A 14 x 14 mm processor giving off 1.5 W in a fanless case with small vents in its sides must stay below 105 °C while the air around it is near 70 °C. The sink sits on a soft pad over the processor; the datum is the centre of the pad's top. Two push pins with 2.9 mm shanks rise from the circuit board at x ±22, y 0. Their heads, 5.6 mm across, have their undersides 9 mm above the datum, and under each a spring of 4.6 mm outside diameter, 6 mm long when fitted, presses down with about 5 N. The case's lid is 30.9 mm above the datum. Yearly need: 3,000.

Still air takes little heat from a surface, so the part needs area. An aluminium 6063 extrusion gives fins cheaply: it is sawn to 36 mm, drilled for the pins, and anodised black so that it also radiates.

Seven fins, 1.5 mm thick, rise 17 mm from the base with 4 mm gaps. Their sides add up to 7 x 2 x 17 x 36 = 8,570 mm². At 6 W/m²K, 1.5 W warms them by about 29 K, to 99 °C in 70 °C air. That is a narrow margin to be tested. At 20 mm overall, the sink leaves 10.9 mm under the lid for air.

The base is 3 mm thick, which gives the springs their 6 mm under the pin heads. It is 52 mm wide, but the fins span only 34.5 mm, so each end has a bare ledge for a pin and spring. The 3.2 mm holes let the sink settle flat on its pad.

The model, in CadQuery:

```python
"""Heat sink."""

import cadquery as cq

SINK_W, SINK_L, SINK_H, SINK_BASE = 52, 36, 20, 3
FIN, FIN_PITCH, FINS, FIN_ROUND = 1.5, 5.5, 7, 0.5
PIN_XS, PIN_HOLE = (-22, 22), 3.2


sink = (
    cq.Workplane("XY")
    .box(SINK_W, SINK_L, SINK_BASE, centered=(True, True, False))
    .rarray(FIN_PITCH, 1, FINS, 1)
    .rect(FIN, SINK_L)
    .extrude(SINK_H)
    .edges("|Y")
    .fillet(FIN_ROUND)
    .pushPoints([(x, 0) for x in PIN_XS])
    .circle(PIN_HOLE / 2)
    .cutBlind(SINK_BASE)
)

result = sink
```
